This part closes a drone motor's rotor and seats the propeller. Heights count from the pod's middle plane.
- Magnet drum: bore radius 50 round the magnets, and 49 from 52.7 to 54.5; M2 threads, radius 51.8, at 36° and every 72°, in 4.6 mm notches at 50.
- Magnets: radius 46.4 to 50. Forty reach 52.6 and must be spaced evenly, the first at 4.5°; forty between them reach 51.6.
- Hub: 31.4 mm, top at 62.6; M3 threads, radius 11.5, at −10° and every 90° for the propeller, at 35° and 215° for this part; 2 mm dowel at 125°.
- Guide pin: 8.02 mm, pressed in from below, up to 71.1.
- Propeller: 10 mm bore, 6 mm thick, seated at 65.5. The washer on top of it must be centred too, by a recess 10.1 mm wide and 1.5 mm deep in its underside.
- Stator: still, up to 59.6, within radius 46.
- Cooling air must leave here, through a 0.3 mm screen.
- 4,300 rpm, 3.8 N m, rain. 1,000 a year.

Everything that must run true meets in this part: drum, guide pin and propeller. I turn it from 6061-T6 on both sides, and mill the drum's pilot, the pin's bore, the comb and the vanes in one set-up.

The propeller clamps straight through to the hub, so the top carries only the drum and can be 1.1 mm thick. Ten vanes, 1.5 mm wide and 2.9 mm deep, stiffen it and throw the air outward. They clear the stator by 0.9 mm. The air leaves by ten windows, 8.3 mm high, with the screen bonded inside. Five wide posts stand over the screw tabs and five thin ones between them.

The skirt's edge is a comb of 40 slots, 1 mm deep. The longer magnets stand in them and space themselves; the shorter ones stop on the edge between.

A 10 mm pilot centres the propeller. The two screws into the hub are countersunk, so the seat stays flat.

The part in CadQuery (millimetres):

```python
"""Rotor cap."""

import math
import cadquery as cq

POCKET_CORNER = 2.6
DOWEL_D = 2
STACK_Z = 32.6
STACK_L = 20
STACK_TOP_Z = STACK_Z + STACK_L
POLES = 40
POLE_PITCH = 360 / POLES
GLUE_GAP = 0.05
COMB_H = 1
POSTS = 5
POST_ANGLE = 36
DRUM_BORE_R = 50
DRUM_PILOT_R = 49
PILOT_PLAY = 0.015
TAB_CIRCLE_R = 51.8
TAB_W = 4.4
TAB_Z = 50
TAB_TOP_Z = 55.5
TAB_BLEND = 1.6
CAP_R, CAP_TOP_Z, CAP_EDGE, SEAT_R, SEAT_Z = DRUM_PILOT_R - PILOT_PLAY, 64.5, 0.6, 16, 65.5
WINDOW_Z, WINDOW_TOP_Z, WINDOW_NEAR, WINDOW_FAR, WINDOW_CORNER, WINDOW_DEPTH = 54.7, 63, 1.3, 25.8, 2.6, 9.2
CAP_BORE_R, CEILING_Z, VANE_W, VANE_Z, VANE_END_R = 47.8, 63.4, 1.5, 60.5, 42.4
VANE_RING_BORE_R, VANE_RING_R = 16, 17.2
COMB_R, COMB_L, COMB_W, COMB_CORNER, COMB_Z = 48.4, 6.4, 3.85, 1.6, STACK_TOP_Z - COMB_H  # a slot for each pole
MAGNET_ROOM_R = DRUM_BORE_R + GLUE_GAP
PILOT_D, PILOT_TOP_Z = 10, 72.6
HUB_TOP_Z = 62.6
GUIDE_BORE = 8
GUIDE_TOP_Z = 71.1
PROP_SCREW_R = 11.5
PROP_SCREWS = 4
PROP_SCREW_ANGLE = -10
CLEARANCE = {2: 2.2, 2.5: 2.7, 3: 3.4, 4: 4.5}
COUNTERSUNK_HEADS = {3: (6.72, 1.86, 2), 4: (8.96, 2.48, 2.5)}
LEAD_IN = 0.3


def polar(r, angle):
    return (r * math.cos(math.radians(angle)), r * math.sin(math.radians(angle)))


def level(z):
    return cq.Workplane("XY", origin=(0, 0, z))


def turned(*corners):
    """A solid of revolution about Z from (radius, height) corners."""
    return cq.Workplane("XZ").polyline(corners).close().revolve(360, (0, 0, 0), (0, 1, 0))


def on_circle(body, r):
    """The upright edges of a body that lie on a circle about its origin."""
    return body.edges("|Z").filter(lambda e: abs(math.hypot(e.Center().x, e.Center().y) - r) < 1e-3)


TAB_PLACES = [polar(TAB_CIRCLE_R, POST_ANGLE + k * 360 / POSTS) for k in range(POSTS)]
PROP_SCREW_PLACES = [polar(PROP_SCREW_R, PROP_SCREW_ANGLE + k * 360 / PROP_SCREWS) for k in range(PROP_SCREWS)]
HUB_SCREW_PLACES = [polar(PROP_SCREW_R, PROP_SCREW_ANGLE + 180 / PROP_SCREWS + k * 180) for k in range(2)]
HUB_DOWEL_PLACE = polar(PROP_SCREW_R, PROP_SCREW_ANGLE + 180 / PROP_SCREWS + 90)


def tabbed_pilot():
    """The cap's pilot with its five screw tabs."""
    height = TAB_TOP_Z - TAB_Z
    tabs = level(TAB_Z).polarArray(TAB_CIRCLE_R - TAB_W / 2, 0, 360, POSTS).slot2D(2 * TAB_W, TAB_W).extrude(height)
    pilot = level(TAB_Z).circle(CAP_R).extrude(height).union(tabs)
    return on_circle(pilot, CAP_R).fillet(TAB_BLEND).rotate((0, 0, 0), (0, 0, 1), POST_ANGLE)


def vane_ring():
    """A ring round the hub, and ten vanes that stiffen the cap and throw the cooling air out."""
    height = CEILING_Z - VANE_Z
    vanes = level(VANE_Z).circle(VANE_RING_R).extrude(height)
    # Each slot makes two opposite vanes
    vane_pair = level(VANE_Z).slot2D(2 * VANE_END_R, VANE_W).extrude(height)
    for k in range(POSTS):
        vanes = vanes.union(vane_pair.rotate((0, 0, 0), (0, 0, 1), k * 180 / POSTS))
    vanes = on_circle(vanes, VANE_RING_R).fillet(POCKET_CORNER)
    return vanes.cut(level(VANE_Z).circle(VANE_RING_BORE_R).extrude(height))


def window_pair():
    """The two windows beside a thin post, across it and up."""
    return (
        cq.Workplane("YZ", origin=(CAP_R - WINDOW_DEPTH, 0, 0))
        .pushPoints([(side * (WINDOW_NEAR + WINDOW_FAR) / 2, (WINDOW_Z + WINDOW_TOP_Z) / 2) for side in (-1, 1)])
        .rect(WINDOW_FAR - WINDOW_NEAR, WINDOW_TOP_Z - WINDOW_Z)
        .extrude(WINDOW_DEPTH + 1)
        .edges("|X")
        .fillet(WINDOW_CORNER)
    )


def comb_slots():
    """The slots in the cap's skirt that set the pole magnets."""
    return (
        level(TAB_Z)
        .polarArray(COMB_R, POLE_PITCH / 2, 360, POLES)
        .rect(COMB_L, COMB_W)
        .extrude(STACK_TOP_Z - TAB_Z)
        .edges("|Z")
        .fillet(COMB_CORNER)
    )


def cap_corners():
    """The top, from the propeller's pilot out to the rim."""
    pilot = PILOT_D / 2 - 0.02
    return [(pilot - LEAD_IN, PILOT_TOP_Z), (pilot, PILOT_TOP_Z - LEAD_IN), (pilot, SEAT_Z), (SEAT_R, SEAT_Z), (SEAT_R + SEAT_Z - CAP_TOP_Z, CAP_TOP_Z),
            (CAP_R - CAP_EDGE, CAP_TOP_Z), (CAP_R, CAP_TOP_Z - CAP_EDGE)]


# The skirt's faces are merged only once its windows and slots are cut
cap = tabbed_pilot().union(turned((0, PILOT_TOP_Z), *cap_corners(), (CAP_R, TAB_TOP_Z), (0, TAB_TOP_Z)), clean=False)
# Room for the magnets and the stator, the hub's seat, and the guide pin's bore
cap = cap.cut(
    turned((0, TAB_Z), (MAGNET_ROOM_R, TAB_Z), (MAGNET_ROOM_R, COMB_Z), (CAP_BORE_R, COMB_Z), (CAP_BORE_R, CEILING_Z), (VANE_RING_BORE_R, CEILING_Z),
           (VANE_RING_BORE_R, HUB_TOP_Z), (GUIDE_BORE / 2 + LEAD_IN, HUB_TOP_Z), (GUIDE_BORE / 2, HUB_TOP_Z + LEAD_IN), (GUIDE_BORE / 2, GUIDE_TOP_Z), (0, GUIDE_TOP_Z)),
    clean=False,
)
windows = window_pair()
for k in range(POSTS):
    cap = cap.cut(windows.rotate((0, 0, 0), (0, 0, 1), k * 360 / POSTS), clean=False)
cap = cap.cut(comb_slots(), clean=False).union(vane_ring())

cap = cap.copyWorkplane(level(TAB_TOP_Z)).pushPoints(TAB_PLACES).hole(CLEARANCE[2], TAB_TOP_Z - TAB_Z)
cap = cap.copyWorkplane(level(SEAT_Z)).pushPoints(PROP_SCREW_PLACES).hole(CLEARANCE[3], SEAT_Z - HUB_TOP_Z)
cap = cap.copyWorkplane(level(SEAT_Z)).pushPoints([HUB_DOWEL_PLACE]).hole(CLEARANCE[DOWEL_D], SEAT_Z - HUB_TOP_Z)
cap = (
    cap.copyWorkplane(level(SEAT_Z))
    .pushPoints(HUB_SCREW_PLACES)
    .cskHole(CLEARANCE[3], COUNTERSUNK_HEADS[3][0], 90, SEAT_Z - HUB_TOP_Z)
)

result = cap
```
